- This part is the fixed jaw of a small-tip micrometer: it carries a carbide measuring tip.
- Datum: the seat face on the frame's arm, z = 0, positive toward the work.
- Frame: steel, reamed hole Ø4, 5.4 deep, with a 0.3 chamfer. The seat face is 6.7 wide.
- Tip: carbide rod Ø2.5, bonded in with 5 mm of its length held. It stands out 5 mm, and its finished face lies at z = 15.
- Loads: 10 N along the axis in use, 940 N if the screw is forced; a 100 N sideways knock at z = 15.
- The part must not shift in service; the reading is good to 4 µm.
- Oil and coolant mist.
- Quantity: 5,000 a year.

The face position and the tip's projection put the nose at z = 10. The body is 6.49 mm across, within the 6.7 mm seat, and its shoulder takes the thrust: 940 N on the 16.5 mm² outside the hole's chamfer is 57 MPa.

The shank is 4.016 mm, 0.016 tight in its hole, with a tapered lead-in 0.5 mm long. At 5.2 mm it is shorter than the hole, so the shoulder seats first. A 100 N knock at 15 mm bends the shank with 1,500 / 6.36 = 236 MPa.

O1 tool steel, turned, hardened to 60 HRC and ground, bears this easily and resists dents. The socket is 2.55 mm across and 5 mm deep, leaving 0.025 mm all round for silver braze. Brazing by induction heats the nose only. A 0.6 mm chamfer breaks the nose's edge.

The part in FreeCAD (millimetres):

```python
"""Anvil."""

import FreeCAD as App
import Part
from FreeCAD import Vector

ROD_D = 2.5
TIP_IN = 5
BRAZE_GAP = 0.05
SHANK_D = 6.49
NOSE_CHAMFER = 0.6
ANVIL_TIGHT = 0.016
EDGE = 0.3
ANVIL_BORE = 4
ANVIL_L = 10
ANVIL_SHANK_L = 5.2


def half_section(*points):
    """A profile to revolve about Z, from (diameter, z) corners."""
    corners = [Vector(d / 2, 0, z) for d, z in points]
    return Part.Face(Part.makePolygon(corners + corners[:1]))


shank = ANVIL_BORE + ANVIL_TIGHT
anvil = half_section(
    (0, -ANVIL_SHANK_L),
    (shank - EDGE, -ANVIL_SHANK_L),
    (shank, -ANVIL_SHANK_L + 0.5),
    (shank, 0),
    (SHANK_D, 0),
    (SHANK_D, ANVIL_L - NOSE_CHAMFER),
    (SHANK_D - 2 * NOSE_CHAMFER, ANVIL_L),
    (0, ANVIL_L),
).revolve(Vector(0, 0, 0), Vector(0, 0, 1), 360)

tip_socket = Part.makeCylinder(
    (ROD_D + BRAZE_GAP) / 2, TIP_IN, Vector(0, 0, ANVIL_L - TIP_IN)
)

result = anvil.cut(tip_socket)
Part.show(result)
```
